The rear plate of a pressure gauge's movement. It fixes the movement to the gauge's socket and holds the rear bearings.

- Datum: pointer shaft axis at (0, 0); x right and y up, seen from behind.
- Rear pivots, both 1.96 mm: pointer shaft at (0, 0), sector arbor at (-20.68, -20.68).
- Pillars to the front plate, with 3 mm tails: (-9.19, -9.19) and (9.19, 9.19).
- Hairspring stud, 2 mm tail: (7.69, -4.58).
- Socket: flat face in front, 2 mm dowels at (-8, -26.5) and (4, -31), M3 screws at (-7.5, -31) and (1.5, -26.5).
- A nut on the sector's tail swings past beyond the arbor, as close as 3.3 mm to the arbor's axis and at this plate's depth.
- Load on the arbor: about 3 N at most.
- Dry; 40,000 a year.

Nine holes in one flat piece settle almost everything. The plate is 1.2 mm 304, pierced and blanked. Bearings, pillar seats and dowel holes are then reamed in one jig, because gear mesh and pointer position depend on their spacing.

The outline is a four-cornered shape with 3.8 mm round corners, drawn round the outer holes. At the arbor it stops 2.6 mm beyond the axis, so the swinging nut clears it by at least 0.6 mm.

The bearing holes are 2.0 mm, which gives 0.04 mm of play. At 3 N the plain steel bearing sees 3 / (1.96 × 1.2) = 1.3 MPa, so no bush is needed. The dowel holes are 2.04 mm and set the position; the screw holes, at 3.4 mm, only let the screws clamp. The narrowest web between a dowel hole and a screw hole is 1.8 mm, wider than the sheet is thick.

The model, in CadQuery:

```python
"""Carrier plate."""

import math

import cadquery as cq

CENTRE_H = 88
MOUNTS = [(-7.5, 57), (1.5, 61.5)]
DOWELS = [(-8, 61.5), (4, 57)]
DOWEL_D = 2
MODULE = 0.3
PINION_TEETH = 15
SECTOR_TEETH = 180
MOVEMENT_ANGLE = 225
PLATE_T = 1.2
PLATE_RIM = 3.8
ARBOR_RIM = 2.6
PIVOT_D = 2
SEAT_D = 3
PLAY = 0.04
PILLAR_X = 13
HAIR_T = 0.05
HAIR_TAIL = 4.4
SLIT_W = 0.4
STUD_END_D = 2
STUD_X = 8.5
M3_CLEAR = 3.4


def polar(radius, angle, ahead=0):
    """The point at a radius and angle, moved ahead along the tangent."""
    c, s = math.cos(math.radians(angle)), math.sin(math.radians(angle))
    return (radius * c - ahead * s, radius * s + ahead * c)


CENTRES = MODULE * (PINION_TEETH + SECTOR_TEETH) / 2
ARBOR_AT = polar(CENTRES, MOVEMENT_ANGLE)
PILLARS_AT = [polar(x, MOVEMENT_ANGLE) for x in (PILLAR_X, -PILLAR_X)]
MOUNTS_AT, DOWELS_AT = [[(x, h - CENTRE_H) for x, h in holes] for holes in (MOUNTS, DOWELS)]
STUD_ANGLE = MOVEMENT_ANGLE + 90
STUD_AT = polar(STUD_X + (SLIT_W - HAIR_T) / 2, STUD_ANGLE, HAIR_TAIL / 2)

plate = (
    cq.Workplane("XY")
    .polyline([MOUNTS_AT[0], DOWELS_AT[1], PILLARS_AT[1], polar(CENTRES + ARBOR_RIM - PLATE_RIM, MOVEMENT_ANGLE)])
    .close()
    .offset2D(PLATE_RIM)
    .extrude(PLATE_T)
    .faces(">Z")
    .workplane(origin=(0, 0, 0))
    .pushPoints([(0, 0), ARBOR_AT])
    .hole(PIVOT_D)
    .pushPoints(PILLARS_AT)
    .hole(SEAT_D)
    .pushPoints([STUD_AT])
    .hole(STUD_END_D)
    .pushPoints(MOUNTS_AT)
    .hole(M3_CLEAR)
    .pushPoints(DOWELS_AT)
    .hole(DOWEL_D + PLAY)
)

result = plate
```
